- Last gear of a pad drive. It passes up to 2 N m to a shaft at 70 rpm, both ways, for 300 hours.
- Datum: the step on the shaft that the wheel rests on, z = 0; mm.
- Shaft: 10 across with two flats 8.5 apart, which run from z = 0 to 8. The wheel must sit without play.
- Driving pinion: 12 teeth, module 1, 20 degrees, shifted by +0.35, with its axis 23.35 away. Its teeth reach from z = 0 to 7.9.
- Directly above the pinion, from z = 7.9, a wheel 30.4 across overlaps this one.
- Wanted ratio: 34 to 12.
- Greased, in a closed case; the robot is carried by hand and hangs on glass, so weight counts.
- 100,000 a year.

At 2 N m the teeth carry 2 / 0.017 = 118 N. Cut steel teeth are dear at 100,000 a year. Sintered steel gives the finished teeth, bore and holes in one stroke of the press.

The wheel has 34 teeth of module 1, unshifted, since the pinion's shift already accounts for the 23.35 mm centres. It is 6.5 mm wide, which leaves 1.4 mm under the wheel above. Root bending is about 118 / (6.5 × 1 × 0.37) = 49 MPa, modest for this steel without hardening.

The bore copies the shaft's two flats and is 0.03 mm smaller, both in diameter and across the flats. The flats carry the torque, and the press fit takes out the play when the drive reverses.

Six 6 mm holes at radius 10.3 save about 7 g. They leave 2.3 mm to the bore and 2.4 mm to the tooth roots. All of it is one level, so the press needs only plain punches and core rods.

The part in CadQuery (millimetres):

```python
"""Output wheel."""

import math
import cadquery as cq

COARSE = 1
PRESSURE = 20
BACKLASH = 0.08
OUTPUT_TEETH = 34
OUTPUT_W = 6.5
OUTPUT_HOLES = (6, 6, 10.3)
COLLAR_D = 10
WHEEL_FLATS = 8.5


def polar(r, degrees):
    return r * math.cos(math.radians(degrees)), r * math.sin(math.radians(degrees))


def flatted(d, flats, height):
    hole = cq.Workplane("XY").circle(d / 2).extrude(height)
    return hole.intersect(cq.Workplane("XY").rect(flats, d + 1).extrude(height))


def gear(module, teeth, width):
    """Involute teeth, the first on +x."""
    angle, pitch = math.radians(PRESSURE), module * teeth / 2
    base, tip, root = pitch * math.cos(angle), pitch + module, pitch - module * 1.25
    thick = module * math.pi / 2 - BACKLASH
    heel = root + 0.2 * module  # the gaps have round floors
    low = max(base, heel + 0.1)

    def involute(a):
        return math.tan(a) - a

    def half(r):
        return math.degrees(thick / (2 * pitch) + involute(angle) - involute(math.acos(min(base / r, 1))))

    def at(r, side, k):
        return polar(r, 360 * k / teeth + side * half(r))

    def foot(side, k):
        return polar(heel, 360 * k / teeth + side * (half(low) + 0.2))

    profile = cq.Workplane("XY").moveTo(*foot(-1, 0))
    for k in range(teeth):
        profile = (
            profile.lineTo(*at(low, -1, k))
            .threePointArc(at((low + tip) / 2, -1, k), at(tip, -1, k))
            .threePointArc(at(tip, 0, k), at(tip, 1, k))
            .threePointArc(at((low + tip) / 2, 1, k), at(low, 1, k))
            .lineTo(*foot(1, k))
            .threePointArc(polar(root, 360 * (k + 0.5) / teeth), foot(-1, k + 1))
        )
    return profile.close().extrude(width)


def lightening(holes, height):
    count, d, radius = holes
    return cq.Workplane("XY").polarArray(radius, 0, 360, count).circle(d / 2).extrude(height)


def wheel_bore():
    return flatted(COLLAR_D - 0.03, WHEEL_FLATS - 0.03, OUTPUT_W)


wheel = (
    gear(COARSE, OUTPUT_TEETH, OUTPUT_W)
    .cut(wheel_bore())
    .cut(lightening(OUTPUT_HOLES, OUTPUT_W))
)

result = wheel
```
